To release a balance's beam, the user turns a horizontal shaft about half a turn, and a vertical rod above it must rise 4 mm. This part turns the one motion into the other.

Datum: the point where the shaft's and the rod's axes cross; forward is towards the user.
- Shaft: 5.95 mm steel, ending 4 mm behind the datum. It can float 1 mm either way along its axis.
- Rod: 5.95 mm, with a flat foot that rests on this part under 10 N. Its length will be cut to suit.
- Room: a round vertical well of 12 mm radius, 10 mm above and below the shaft's axis. Forward of it is a channel 11 mm wide, with a bearing face 15 mm from the datum.
- A 3 x 20 mm spring pin crosses the shaft 9 mm forward, and also serves as the stop. When it lies level, the rod must be at its top or bottom.
- Dry, indoors. 200 per year.

A rise of 4 mm in half a turn needs a round disc set 2 mm off the shaft's axis. I turn it from free-cutting brass bar, with the disc offset in the lathe; brass runs well on the rod's steel foot.

The disc is 15 mm across. It reaches 9.5 mm from the axis on its high side, inside the 10 mm allowed, and still has 2.5 mm of brass around the 6 mm bore on its low side. It is 8 mm wide, so the whole foot of the rod stays on it when the shaft floats 1 mm either way.

A hub 9 mm across and 10 mm long runs forward into the channel, with 1 mm free at each side and at its end. The 3 mm pin hole crosses the middle of the hub, so one pin locks the part to the shaft and is the stop as well. The hole is square to the throw, which puts the rod at its top or bottom when the pin is level.

CAD program (OpenSCAD, mm):

```openscad
// Eccentric. The origin is the brief's datum; z runs forward along the shaft, not up, and the throw lies along x.

$fn = 96;

HUB_D = 9;
BORE = 6;
CROSS_PIN = 3;
PIN_IN = 5;
CAM_D = 15;
CAM_W = 8;
CAM_THROW = 2;
CAM_HUB_L = 10;
CAM_Y = -CAM_W / 2 - CAM_HUB_L;

eps = 0.01;

module hub() {
    translate([0, 0, CAM_W / 2 - eps])
        cylinder(d = HUB_D, h = CAM_HUB_L + eps);
}

module cam() {
    translate([CAM_THROW, 0, -CAM_W / 2])
        cylinder(d = CAM_D, h = CAM_W);
}

module cross_pin() {
    translate([0, 0, -CAM_Y - PIN_IN])
        rotate([90, 0, 0])
            cylinder(d = CROSS_PIN, h = 2 * HUB_D, center = true);
}

difference() {
    union() {
        hub();
        cam();
    }
    translate([0, 0, -CAM_W / 2 - eps])
        cylinder(d = BORE, h = CAM_W + CAM_HUB_L + 2 * eps);
    cross_pin();
}
```
